A robot's forearm joins its roll spindle to the wrist and turns with both. Datum: the common axis and the spindle's end face, z = 0, counting toward the wrist.

- Spindle: a 102 mm pilot, 5 mm long, enters the forearm. Eight M5 screws on a 112 mm circle, the first at 0°, reach 10 mm in.
- Wrist: a 103 mm spigot, 20 mm long, with its 112 mm shoulder at z = 424. It has radial M5 threads at 60, 120, 240 and 300°, z = 414.
- Two driven shafts run inside, and everything there stays within 40 mm of the axis.
- Two hose clips with M4 screws at 0°, z = 204 and 398.
- A zero mark at 0°, near the spindle.
- Worst load: 1.65 kN across the axis at z = 504, and 55 N m about it.
- 50 a year, indoors.

At the spindle the side load makes 1.65 × 0.504 = 0.83 kN m. The screws feel it most: 4 × 830 / (8 × 0.112) is 3.7 kN on the worst one. So the root gets a 12 mm wall, 124 mm outside and 100 inside, which puts the M5 threads in the middle of solid metal, 13 mm deep. The tube itself sees only about 8 MPa there.

The moment falls toward the wrist, so the outside tapers to 112 mm and the wall to 6 mm. That takes mass off the far end, where it costs the arm most. Over the wrist's spigot 4.5 mm remain, at about 4 MPa.

Aluminium 6061-T6 is light and strong enough. The piece is turned from thick tube, with both end bores true to one axis, then drilled in a jig and painted. Short cylindrical lands at both ends leave somewhere to grip and measure.

CAD program (build123d, mm):

```python
"""Forearm tube. Here the spindle's end face, the brief's z = 0, lies at z = 216."""

import math
from build123d import *

FOREARM = 720
ZERO_MARK = 3
NECK_END = 215
TUBE_BOLTS = 112
TUBE_PILOT = 102
TUBE_ROOT, TUBE_TIP, WRIST_JOINT, WRIST_SPIGOT, WRIST_SCREWS = 124, 112, -80, 103, (60, 120, 240, 300)
CLIPS_AT = (420, 614)
X = Vector(1, 0, 0)
Z = Vector(0, 0, 1)
PITCH = {3: 0.5, 4: 0.7, 5: 0.8, 6: 1, 8: 1.25, 10: 1.5, 12: 1.75, 16: 2, 20: 2.5, 22: 1.5, 13.16: 1.337}  # 13.16 is G1/4
CLEAR = {3: 3.4, 4: 4.5, 5: 5.5, 6: 6.6, 8: 9, 10: 11, 12: 13.5, 16: 17.5}
FEATURES = []  # the machined features of the pieces built so far, in their order


def note(kind, **sizes):
    FEATURES.append(dict(kind=kind, **sizes))


def polar(radius, angle):
    return radius * math.cos(math.radians(angle)), radius * math.sin(math.radians(angle))


def ring(count, circle, start=0, centre=(0, 0)):
    return [(centre[0] + x, centre[1] + y) for x, y in (polar(circle / 2, start + 360 * k / count) for k in range(count))]


def level(z, points=((0, 0),)):
    return [(x, y, z) for x, y in points]


def outline(points):
    """A face through the points (x, y), or (x, y, r) where the corner is rounded."""
    face = Face(Wire.make_polygon([p[:2] for p in points]))
    for p in points:
        if len(p) > 2:
            face = face.fillet_2d(p[2], [face.vertices().sort_by_distance((*p[:2], 0))[0]])
    return face


def spun(points, axis=Plane.XY):
    """The solid that the section (r, z) sweeps round the plane's z axis."""
    return axis * Solid.revolve(Plane.XZ * outline(points), 360, Axis.Z)


def steps(z, *runs):
    """A stepped contour from z upward: (diameter, up to z) for a cylinder, (diameter, up to z, end diameter) for a cone."""
    points = []
    for d, to, *end in runs:
        points += [p for p in ((d / 2, z), ((end[0] if end else d) / 2, to)) if p not in points[-1:]]
        z = to
    return points


def turned(outside, inside=None, edge=0.5, root=0):
    """Revolves an outer and an inner contour; every outer corner gets a lead-in chamfer, and a shoulder's root that radius."""
    inside = inside or [(0, outside[0][1]), (0, outside[-1][1])]
    loop, sides = [Vector(*p) for p in outside + inside[::-1]], ([], [])
    for k, here in enumerate(loop):
        back, on = loop[k - 1] - here, loop[(k + 1) % len(loop)] - here
        turn = on.normalized().cross(back.normalized()).Z
        c = min(edge, 0.4 * back.length, 0.4 * on.length) * (here.X > 0 and turn > 0.9)
        sides[k >= len(outside)].extend((round(p.X, 4), round(p.Y, 4), *[root] * (root > 0 and turn < -0.9)) for p in ([here + back.normalized() * c, here + on.normalized() * c] if c else [here]))
    note("turn", outside=sides[0], inside=sides[1][::-1])
    add(spun(sides[0] + sides[1]))


def sink(section, at, way):
    add([spun(section, Plane(p, z_dir=way)) for p in at], mode=Mode.SUBTRACT)


def tip(d, point=140):
    return d / 2 / math.tan(math.radians(point / 2))


def drill(at, way, d, depth, through=True, counterbore=None, ream=False, countersink=0, point=140):
    """Holes from the points at, in a face that looks along way. A blind reamed hole has 2 mm of pilot hole under it."""
    wide, deep = counterbore or (d, 0)
    pilot = d - 0.2 * (ream and not through)
    end = depth + 2 * (pilot < d)
    mouth = [(countersink / 2, 0), (d / 2, (d - countersink) / 2)] if countersink else [(wide / 2, 0), (wide / 2, -deep), (d / 2, -deep)]
    section = [(0, 0), *mouth, (d / 2, -depth), (pilot / 2, -depth), (pilot / 2, -end), (0, -end - tip(pilot, point) * (not through))]
    note("hole", at=at, way=way, d=d, depth=depth, through=through, counterbore=counterbore, ream=ream, countersink=countersink)
    sink(list(dict.fromkeys(section)), at, way)


def tap(at, way, m, depth, through=False):
    """Tapped holes; a blind one is drilled three pitches deeper than its thread."""
    core = round(round((m - PITCH[m]) * 20 + 0.01) / 20, 2)
    end = depth + 3 * PITCH[m]
    note("tap", at=at, way=way, m=m, pitch=PITCH[m], d=core, depth=depth, drilled=end, through=through)
    sink([(0, 0), (m / 2, 0), (m / 2, -depth), *([(0, -depth)] if through else [(core / 2, -depth), (core / 2, -end), (0, -end - tip(core))])], at, way)


def zero_mark(at, way):
    """One of two dimples that line up at an axis's zero, where its turn count is set"""
    drill([Vector(at) + way * 0.5], way, ZERO_MARK, 2, through=False, point=118)


def spot(frame, point=(0, 0, 0)):
    return [round(c, 3) for c in (frame * Pos(*point)).position]


def heading(frame, way=Z):
    return [round(c, 6) for c in (frame * Pos(*way)).position - frame.position]


def facing(point, way, x=None):
    return Plane(point, x_dir=x, z_dir=way).location


def clip_seat(z):
    """On the forearm's far side: z out of its wall, and x along it."""
    root, end = NECK_END + 31, FOREARM + WRIST_JOINT - 30
    slope = (TUBE_ROOT - TUBE_TIP) / 2 / (end - root) * (z < end)
    return facing((TUBE_TIP / 2 + slope * (end - z), 0, z), Vector(1, 0, slope), Vector(-slope, 0, 1))


root, end = NECK_END + 1, FOREARM + WRIST_JOINT
with BuildPart() as tube:
    turned(steps(root, (TUBE_ROOT, root + 30), (TUBE_ROOT, end - 30, TUBE_TIP), (TUBE_TIP, end)), steps(root, (TUBE_PILOT + 0.04, root + 6), (100, end - 21), (WRIST_SPIGOT + 0.05, end)), 0.4)
    tap(level(root, ring(8, TUBE_BOLTS)), -Z, 5, 13)
    for a in WRIST_SCREWS:
        drill([(*polar(TUBE_TIP / 2, a), end - 10)], Vector(*polar(1, a)), CLEAR[5], 6)
    for clip in map(clip_seat, CLIPS_AT):
        tap([spot(clip, (0, 0, 0.1))], Vector(heading(clip)), 4, round(clip.position.X - 49), through=True)
    zero_mark((TUBE_ROOT / 2, 0, root + 8), X)

result = tube.part
```
